- Closes a heated cabinet's front round its chamber mouth; the door's magnetic seal lands on it.
- Datum: centreline, height above the floor, front face.
- Chamber mouth: 490 x 665 mm, corner radius 30, centred 497.5 up. Its rubber seal hooks behind an edge 3.8 mm outside the mouth, 1 mm behind the front face.
- Magnets: 10 mm strips centred on a 594 x 770 mm rectangle, 503 up.
- Side flanges lie 1 mm behind the front face, from 256 to 310 mm out. M4 threads: ±274 at 141, 871; ±270 at 250, 286, 709, 745; ±264 at 479, 543.
- Deck at 105, lid underside at 904; insulation starts 18 mm back.
- Carries a 6 kg inner door on either side.
- Painted, 2,000 a year.

The magnets decide the material: plain DC01 steel, since 304 stainless would hardly hold them. One millimetre of sheet suits the seal's hook.

The panel is 620 mm wide and runs from 105 to 904 mm up, so all four magnet strips lie on it. The opening is 497.6 x 672.6 mm with 33.8 mm corners, an even 3.8 mm outside the mouth, so the seal's foot fits alike all round.

That leaves strips only 70 mm high above the opening and 56 mm below, with nothing behind their middles. Both edges therefore fold back 16 mm, which stiffens them against the magnets' pull and stays clear of the insulation. The folds are 508 mm long and end 2 mm short of the side flanges.

Sixteen 4.5 mm holes serve the threads on both sides. Laser and brake make it without a large blanking tool; powder coat follows.

The model, in build123d:

```python
"""Front panel, lying on its front face (z = 0): y is the height above the floor under the cabinet, z runs back into it.
The screws' places are given as the cabinet stands, with y back and z up."""

from itertools import pairwise
from build123d import *

WIDTH = 620
HEIGHT = 905
DECK = 105
EDGE = WIDTH / 2
SHEET = 1
RETURN = 16
SIDE_FLANGE = (54, 28)
ROOM_W = 490
ROOM_H = 665
ROOM_R = 30
FLOOR = 165
MID = FLOOR + ROOM_H / 2
MOUTH_GAP = 3.8
WINDOW_PITCH = 153
WINDOW_Z = [MID + (k - 1.5) * WINDOW_PITCH for k in range(4)]
RIM_PITCH = 36
FRAME_HINGE_X = 270
FRAME_HINGE_Z = WINDOW_Z[::3]
BRIDGE_X = 264
BRIDGE_Z = 511
BRIDGE_PITCH = 64
SIDES = (-1, 1)


def front(x, y, z):
    return Plane((x, y, z), (1, 0, 0), (0, -1, 0)).location


def rear(x, y, z):
    return Plane((x, y, z), (-1, 0, 0), (0, 1, 0)).location


def pair(centre, pitch):
    return centre - pitch / 2, centre + pitch / 2


FRONT_AT = rear(0, 0, 0)
FRONT_SCREWS = [front(s * 274, SHEET, z) for s in SIDES for z in (141, 871)]
FRAME_HINGE_SCREWS = [front(s * FRAME_HINGE_X, SHEET, z) for s in SIDES for mid in FRAME_HINGE_Z for z in pair(mid, RIM_PITCH)]
BRIDGE_SCREWS = [front(s * BRIDGE_X, SHEET, z) for s in SIDES for z in pair(BRIDGE_Z, BRIDGE_PITCH)]


def outline(*corners):
    """A face through these corners; a third number rounds its corner."""
    with BuildSketch() as face:
        Polygon(*[corner[:2] for corner in corners], align=None)
        for x, y, radius in (corner for corner in corners if len(corner) == 3):
            fillet(face.vertices().sort_by_distance((x, y, 0))[0], radius)
    return face.sketch


def fold(points, t, radius=None):
    """The section of a sheet bent along these points; its metal lies to their left."""
    radius = radius or t
    ways = [(Vector(b) - Vector(a)).normalized() for a, b in pairwise(points)]
    lefts = [Vector(-way.Y, way.X) for way in ways]
    near, far = [], []
    for point, m, n in zip(points, lefts[:1] + lefts, lefts + lefts[-1:]):
        across, turn = Vector(point) + (m + n) * (t / (1 + m.dot(n))), m.cross(n).Z
        near.append(point + ((radius + t * (turn > 0),) if turn else ()))
        far.append((across.X, across.Y) + ((radius + t * (turn < 0),) if turn else ()))
    return outline(*near, *far[::-1])


def tray(xs, ys, t, x_flanges, y_flanges=(0, 0)):
    """A sheet on z = 0 with its edges folded up by these heights; the corners stay open."""
    with BuildPart() as sheet:
        for plane, way, span, heights, ends, others in ((Plane.XZ, -1, xs, x_flanges, ys, y_flanges), (Plane.YZ, 1, ys, y_flanges, xs, x_flanges)):
            start, end = ends[0] + 2 * t * bool(others[0]), ends[1] - 2 * t * bool(others[1])
            points = dict.fromkeys([(span[0], heights[0]), (span[0], 0), (span[1], 0), (span[1], heights[1])])
            with BuildSketch(plane.offset(way * start)):
                add(fold(list(points), t))
            extrude(amount=way * (end - start))
    return sheet.part


def slab(width, length, t, corner=0, at=(0, 0), spots=(), d=0):
    """A flat plate on z = 0, with holes of diameter d."""
    with BuildPart() as plate:
        with BuildSketch():
            with Locations(at):
                RectangleRounded(width, length, corner) if corner else Rectangle(width, length)
            if spots:
                with Locations(*spots):
                    Circle(d / 2, mode=Mode.SUBTRACT)
        extrude(amount=t)
    return plate.part


def holes(seat, places, d, reach=6):
    """Holes at these places of the product, in the piece that is being built and lies at seat."""
    with Locations(*[seat.inverse() * place for place in places]):
        Cylinder(d / 2, 2 * reach, mode=Mode.SUBTRACT)


def window(at, width, height):
    with Locations(at):
        Box(width, height, 8, mode=Mode.SUBTRACT)


ends, half = (DECK, HEIGHT - SHEET), EDGE - SIDE_FLANGE[0] - 2
with BuildPart() as panel:
    add(slab(WIDTH, ends[1] - ends[0], SHEET, 1, (0, sum(ends) / 2)))
    for end in ends:
        window((0, end), 2 * half + 3, 5)
    add(tray((-half, half), ends, SHEET, (0, 0), (RETURN, RETURN)))  # flanges that stiffen it against the door's magnets
    add(slab(ROOM_W + 2 * MOUTH_GAP, ROOM_H + 2 * MOUTH_GAP, SHEET, ROOM_R + MOUTH_GAP, (0, MID)), mode=Mode.SUBTRACT)
    holes(FRONT_AT, FRONT_SCREWS + FRAME_HINGE_SCREWS + BRIDGE_SCREWS, 4.5)

result = panel.part
```
